The shank link of a knee exoskeleton is an aluminium box tube bonded to a flat neck. One inner part must join them and give the calf cuff's screws a hold. Distances run down the link from the knee axis.

- Tube: 36 x 16 mm outside, 1 mm wall, starting at 60.5 mm.
- Neck: 4 mm thick, 33.8 mm wide, ending at 100 mm. It lies along the inside of the tube's outer wall. It has a round-ended window 20 mm wide, from 64 to 95 mm.
- Two M4 screws enter from the wearer's side at 122 and 140 mm, 11 mm behind the centre line. Each pulls with up to about 710 N.
- The knee housing has a radius of 57 mm and must not be touched.
- The tube's upper end must be covered.
- Low mass; ten a year.

A solid filler would be heavy, so I print a ladder in PA12: two rails 1.2 mm thick along the tube's sides, with walls across only where a load arrives. It is 0.1 mm smaller than the tube on each side, for adhesive.

The rails are cut down to 100 mm to bed the neck against the tube's outer wall. A 6 mm peg stands in the far end of the neck's window and keeps the neck from slipping out while the adhesive sets.

At 122 and 140 mm, 10 mm bosses hold 8 mm long M4 inserts. The screws draw these bosses against the inside of the tube's wall, and a 3 mm cross wall at each leads the pull to the tube's corners, which a 1 mm wall alone would not do well.

The end that covers the tube starts at 58.5 mm, 1.5 mm off the housing. It flares to 48 mm wide and is hollow with 1.2 mm skins, open toward the tube, so powder can leave. The neck's bed cuts through its outer face, because the neck goes down over its peg from that side and a printed lip would bar its way. The print alone would thus leave the end of the tube's outer wall bare, 1 mm thick and 34 mm wide. So when the link is bonded, the step on the neck in front of that edge, 2 mm long and 1.1 mm deep, is filled flush with thickened epoxy, which covers the edge and adds about 0.1 g. Tape across the neck, with its edge at 58.5 mm, keeps the epoxy 1.5 mm off the housing, and comes off before the epoxy is hard.

CAD program (CadQuery, mm):

```python
"""Link core. It forms the link's flare, beds the neck in the tube, pegs it there, and holds the calf cuff's inserts."""

import cadquery as cq

PILLAR_R = 5
PULLEY_T = 7.6
LINK_W = 36
LINK_T = 16
LINK_WALL = 1
LINK_FROM = 60.5
FLARE_W, FLARE_FROM, FLARE_TO = 48, 58.5, 80
BOND = 0.1
NECK_T = 4
NECK_TO = 100
NECK_WINDOW_TO = 95
PEG_D = 6
RAIL_T, CROSS_T = 1.2, 3
NECK_W = LINK_W - 2 * (LINK_WALL + BOND)
NECK_FACE = -PULLEY_T / 2
NECK_BACK = NECK_FACE - NECK_T
LINK_FACE = NECK_FACE + BOND + LINK_WALL
LINK_BACK = LINK_FACE - LINK_T
CORE_BACK = LINK_BACK + LINK_WALL + BOND
SKIN = 1.2
WEB_AT = 9
SHANK_CUFFS = (131, 247)
LONG_INSERT_L = 8
CUFF_SCREW_Y = (-11, 11)  # on the side that the leg lifts
INSERT = {3: (4, 4), 4: (5, 6)}
LINK_INSERTS_AT = [(cuff + z, y) for cuff, y in zip(SHANK_CUFFS, CUFF_SCREW_Y) for z in (-WEB_AT, WEB_AT)]


def posts(places, radius, low, high):
    """Round posts along z, to add or to take away."""
    return cq.Workplane("XY", origin=(0, 0, low)).pushPoints(places).circle(radius).extrude(high - low)


def mirrored(flank):
    return [*[(x, -y) for x, y in flank], *flank[::-1]]


def link_ladder(start, end, inserts):
    """Two rails that lie in the link's tube. At each insert a cross wall takes the screw's pull to the tube's corners."""
    height = NECK_FACE - CORE_BACK
    return (
        cq.Workplane("XY", origin=(0, 0, CORE_BACK))
        .pushPoints([((start + end) / 2, side * (NECK_W - RAIL_T) / 2) for side in (-1, 1)])
        .rect(end - start, RAIL_T)
        .extrude(height)
        .pushPoints([(x, 0) for x, _ in inserts])
        .rect(CROSS_T, NECK_W)
        .extrude(height)
        .union(posts(inserts, PILLAR_R, CORE_BACK, CORE_BACK + LONG_INSERT_L + 1))
        .cut(posts(inserts, INSERT[4][0] / 2, CORE_BACK, CORE_BACK + LONG_INSERT_L + 1))
    )


inserts, flank, peg_at = LINK_INSERTS_AT[:2], LINK_W / 2 + BOND, (NECK_WINDOW_TO - PEG_D / 2 - BOND, 0)

flare = (
    cq.Workplane("XY", origin=(0, 0, LINK_BACK))
    .polyline(mirrored([(FLARE_FROM, FLARE_W / 2), (LINK_FROM + 1, FLARE_W / 2), (FLARE_TO, flank + 0.8)]))
    .close()
    .extrude(LINK_T)
)
tube = cq.Workplane("XY", origin=(LINK_FROM, 0, LINK_BACK)).box(
    FLARE_TO, 2 * flank, LINK_T, centered=(False, True, False)
)
hollow = (  # the flare is hollow toward the tube
    cq.Workplane("XY", origin=(0, 0, LINK_BACK + SKIN))
    .polyline(mirrored([(LINK_FROM + 1, FLARE_W / 2 - SKIN), (FLARE_TO - 2 * SKIN, flank)]))
    .close()
    .extrude(LINK_T - 2 * SKIN)
)
peg_wall = cq.Workplane("XY", origin=(*peg_at, CORE_BACK)).box(
    RAIL_T, NECK_W, NECK_BACK - CORE_BACK, centered=(True, True, False)
)
# the neck's bed, open outward to let the neck in over its peg; epoxy then covers the tube's edge there
bed = cq.Workplane("XY", origin=(BOND, 0, NECK_BACK - BOND)).box(
    NECK_TO, NECK_W + 2 * BOND, LINK_T, centered=(False, True, False)
)

result = (
    flare.cut(tube)
    .cut(hollow)
    .union(link_ladder(LINK_FROM, inserts[1][0] + CROSS_T / 2, inserts))
    .union(peg_wall)
    .cut(bed)
    .union(posts([peg_at], PEG_D / 2, CORE_BACK, NECK_FACE))
)
```
